In a disinfectant fogger a blower stands below a basin, and its air has to cross the space between them. Design the piece that carries it.

- Datum: the blower's outlet face, looking up. A spigot of 37.7 × 27.7 mm stands 10 mm out of it.
- Above, a soft foam frame is held under the basin. Its free face is 75.5 mm over the datum, its opening 33 × 23 mm and its outside 53 × 43 mm. It seals when pressed in by 2 to 3 mm.
- Basin and blower sit on different parts, and may be out of line by 2.5 mm each way.
- The basin is lowered on from above and lifted off for service.
- Flow up to 35 m³/h, pressure up to 300 Pa.
- Damp air with disinfectant; 1,000 pieces a year.

A rigid joint at both ends would fight the 2.5 mm of misalignment, so only the lower end is fixed. The upper end just butts on the foam, and the basin can come and go.

That leaves a straight tube. I saw it from an extruded ABS box section, 42 × 32 mm outside with a 2 mm wall. The 38 × 28 mm bore slips over the blower's spigot with 0.15 mm a side, and silicone holds and seals it there.

The length is 78 mm: 75.5 mm to the foam plus 2.5 mm of squeeze. Even when it stands 2.5 mm off centre, the wall's whole edge still lands on foam, as the bore is 5 mm larger than the foam's opening each way.

At full flow the air moves at 35 / 3,600 / 0.00106 = 9 m/s, which is acceptable over so short a run. The sawn ends are tumbled so that they don't cut the foam.

CAD program (build123d, mm):

```python
"""Air duct."""

from build123d import *

SEAM_Z = 525
PLATEAU = 4
BASIN_DEEP = 81.5
BASIN_Z = SEAM_Z + PLATEAU
BLOWER_Z = 322
BLOWER_NECK = 42
DUCT_Z = BLOWER_Z + BLOWER_NECK
DUCT_SEAL_T = 8
DUCT_SQUEEZE = 2.5
DUCT_L = BASIN_Z - BASIN_DEEP - DUCT_SEAL_T + DUCT_SQUEEZE - DUCT_Z
OUTLET = (42, 32)
OUTLET_WALL = 2


def grown(size, by):
    return (size[0] + 2 * by, size[1] + 2 * by)


length = DUCT_L

with BuildPart() as tube:
    with BuildSketch():
        RectangleRounded(*OUTLET, 1)
        Rectangle(*grown(OUTLET, -OUTLET_WALL), mode=Mode.SUBTRACT)
    extrude(amount=length)

result = tube.part
```
